- The main half of a small transmitter that a customer wears on the belt, so that a robot can follow.
- Datum: the centre of the open side, where a lid with a belt clip closes it; x along the case, z into it.
- Board: 56 × 40 × 1.6 mm, centred at x = 12, its near face at z = 2.5. Two 2.2 mm tapping screws come through lid and board at (36, −16) and (−12, 16).
- Transmitter: a 16 mm can, 12 long, at x = −31. It must radiate away from the lid.
- A slide switch on the board at x = −4 is worked from the side at −y.
- Comfortable to wear: at most 100 × 55 × 25 mm without the clip.
- Handled daily by many people; no steady load.
- 100 a year.

At 100 a year a small open box with posts is quicker sintered in PA12 than moulded. It lies on its front in the printer and stays unpainted.

The can and the board sit side by side, which sets the length at 88 mm; the width is 46 and the depth 19. Walls are 2 mm, with 5 mm corners and a rounded front edge, so that it doesn't catch on clothes.

The can is glued in a ring 8 mm deep with a 16.2 mm bore, against a lip that leaves a 13 mm opening for the sound. Two posts stand from the front wall to the back of the board. Their 1.7 mm pilot holes take the lid's screws, so the same two screws clamp lid and board.

A slot 11 × 5 mm in the side wall gives a fingernail room to move the switch.

The model, in CadQuery:

```python
"""Beacon case."""

import cadquery as cq

PILOT = {1.7: 1.3, 2.2: 1.7, 2.9: 2.3, 3.5: 2.8}  # for thread-forming screws
LEAD_IN = 0.5
CAN_D = 16
BOARD_T = 1.6
BEACON_CASE = (88, 46, 19)
BEACON_R = 5
BEACON_WALL = 2
BEACON_CAN_X = -31
BEACON_BOARD_AT = (12, 0, 2.5)
BEACON_HOLES = [(24, -16), (-24, 16)]
BEACON_SWITCH_X = -16


def socket(d, floor, depth, lead_in=1):
    """A blind hole with a lead-in, open downwards, to be subtracted."""
    r, mouth = d / 2, floor - depth
    return (
        cq.Workplane("XZ")
        .polyline([(0, floor), (r, floor), (r, mouth + lead_in), (r + lead_in, mouth), (0, mouth)])
        .close()
        .revolve(360, (0, 0), (0, 1))
    )


def beacon_outline(inset):
    return (
        cq.Sketch()
        .rect(BEACON_CASE[0] - 2 * inset, BEACON_CASE[1] - 2 * inset)
        .vertices()
        .fillet(BEACON_R - inset)
        .reset()
    )


high, seat = BEACON_CASE[2], BEACON_BOARD_AT[2] + BOARD_T
outer, room = beacon_outline(0), beacon_outline(BEACON_WALL)

case = cq.Workplane("XY").placeSketch(outer).extrude(high).faces(">Z").edges().fillet(BEACON_WALL)
case = case.cut(cq.Workplane("XY").placeSketch(room).extrude(high - BEACON_WALL))

posts = cq.Workplane("XY", origin=(BEACON_BOARD_AT[0], BEACON_BOARD_AT[1], seat)).pushPoints(BEACON_HOLES)
case = case.union(posts.circle(2.6).extrude(high - seat - 1))
case = case.cut(posts.circle(PILOT[2.2] / 2).extrude(9))

can = cq.Workplane("XY", origin=(BEACON_CAN_X, 0, high - 1))
case = case.union(can.circle(CAN_D / 2 + 1.8).extrude(-8))
case = case.cut(can.circle(CAN_D / 2 - 1.5).extrude(2, both=True))
case = case.cut(socket(CAN_D + 0.2, high - 1, 8, LEAD_IN).translate((BEACON_CAN_X, 0, 0)))

# for the switch's slider and a fingernail
slot = cq.Workplane("XY").box(11, 2 * BEACON_WALL + 1, 5)
case = case.cut(slot.translate((BEACON_BOARD_AT[0] + BEACON_SWITCH_X, -BEACON_CASE[1] / 2, seat + 1)))

result = case
```
